- Leaning brace behind a machine's mast, which also carries a step. Datum: the centre of the mouth of its lower socket.
- Socket: 40.5 mm across and 60 mm deep, leaning forward 23.5° from plumb. Two M8 set screws hold what stands in it.
- The upper end meets the level underside of a plate, 582 mm higher and 253 mm further forward.
- The step is held by a U-bolt for 40 mm tube. An 8 mm pin in the step must key into the brace's rear, 123 mm up from the mouth along the axis, so the step can't slide down.
- A level stay to the mast clamps on by another such U-bolt, 267 mm above the mouth.
- A person of 100 kg may stand on the step, up to 82 mm behind the axis.
- Splashed, washed and gripped by hands.
- 30 a year.

Socket and U-bolt both call for 40 mm outside diameter. Tube of 304 needs no paint, which hands and U-bolts would rub off.

It is sawn to 695 mm along its axis: 635 between socket and plate, plus 60 in the socket. The lower end is square, and the upper is mitred at 23.5° to lie flat under the plate.

The person's weight bends it with 47 Nm across the tube, and the overhanging tread adds at most 82 Nm. With a 3 mm wall, less the hole for the step's pin, that is 129,000 / 2,400 = 54 MPa. The step's pin enters an 8.2 mm hole through the rear wall only, 183 mm from the lower end. It bears there with 917 / (8 × 3) = 38 MPa.

The part in CadQuery (millimetres):

```python
"""Right strut, drawn upright: z runs up its axis from the lower end, which stands 60 below the socket's mouth, and its rear looks toward -x."""

from math import cos, radians, tan
import cadquery as cq

STRUT_D = 40
STRUT_LEAN = 23.5
STRUT_SUNK = 60
STRUT_MOUTH = cq.Vector(-328, 0, 1583)
HIGH_BAR_Z = 2173
STEP_PIN = 24
STRUT_CAP_T = 8
STEPS = ((-1, 1962), (1, 1726))
STRUT_WALL = 3


def on_strut(z):
    """The distance up the strut's axis from its lower end to height z."""
    return (z - STRUT_MOUTH.z) / cos(radians(STRUT_LEAN)) + STRUT_SUNK


STRUT_L = on_strut(HIGH_BAR_Z - STRUT_CAP_T)
MITRE = tan(radians(STRUT_LEAN))


def step_pin(tread):
    """On the strut's rear face, below a step's tread."""
    return on_strut(tread) - STRUT_D / 2 * MITRE - STEP_PIN


tread = STEPS[1][1]

# A sawn tube, mitred about y at its upper end
tube = (
    cq.Workplane("XY")
    .circle(STRUT_D / 2)
    .circle(STRUT_D / 2 - STRUT_WALL)
    .extrude(STRUT_L + STRUT_D)
)
mitre = (
    cq.Workplane("XZ")
    .polyline([
        (-STRUT_D, STRUT_L - STRUT_D * MITRE),
        (STRUT_D, STRUT_L + STRUT_D * MITRE),
        (STRUT_D, STRUT_L + 2 * STRUT_D),
        (-STRUT_D, STRUT_L + 2 * STRUT_D),
    ])
    .close()
    .extrude(STRUT_D, both=True)
)
pin_hole = (
    cq.Workplane("YZ", origin=(-STRUT_D / 2, 0, step_pin(tread)))
    .circle(8.2 / 2)
    .extrude(STRUT_WALL + 2)
)

result = tube.cut(mitre).cut(pin_hole)
```
